A small walking toy trails a pair of free wheels that keep it from tipping backward; 200,000 wheels are needed a year, two for each toy. Each turns on a fixed 2.0 mm steel axle whose centre lies 6 mm above the table. Along that axle there is 3.2 mm between the leg's hub, 5.4 mm across, and the axle's head, 3.6 mm across. The wheel may have to carry the whole toy, 1.2 N. It rolls at about 9 rpm on smooth tables, and tips sideways by up to 11° as the toy sways.

An axle 6 mm above the table means a 12 mm wheel. At 9 rpm and 1.2 N a plain hole is bearing enough, so I mould the wheel in ABS with a 2.12 mm bore and no bush.

The width is 2.8 mm, which leaves 0.4 mm of end play. A solid disc that thick would sink as it cools. I recess the outer face by 1.6 mm between 4.6 and 9.2 mm diameter, which leaves a 1.2 mm web, a 1.4 mm rim and a hub wall of about 1.2 mm. The hub stays level with the outer face, where the axle's head rubs. The inner face stays flat against the leg.

Both edges of the tread have a 0.5 mm chamfer, so the wheel does not stand on a sharp corner when the toy sways.

The part in CadQuery (millimetres):

```python
"""Landing wheel. About its outer face. It runs loose between the leg and its axle's head."""

import cadquery as cq

WALL = 1.2
SHAFT_PLAY = 0.12
CORNER = 0.5
AXLE_D = 2
TAIL_WHEEL_D = 12
TAIL_WHEEL_T = 2.8
TAIL_WHEEL_RECESS = (4.6, 9.2)


wheel = (
    cq.Workplane("XY")
    .circle(TAIL_WHEEL_D / 2)
    .extrude(-TAIL_WHEEL_T)
    .edges("%CIRCLE")
    .chamfer(CORNER)
)

# Sinks a wheel's faces between its hub and its rim
wheel = (
    wheel.faces(">Z")
    .workplane()
    .circle(TAIL_WHEEL_RECESS[1] / 2)
    .circle(TAIL_WHEEL_RECESS[0] / 2)
    .cutBlind(WALL - TAIL_WHEEL_T)
)

wheel = wheel.faces("<Z").workplane().hole(AXLE_D + SHAFT_PLAY)

result = wheel
```
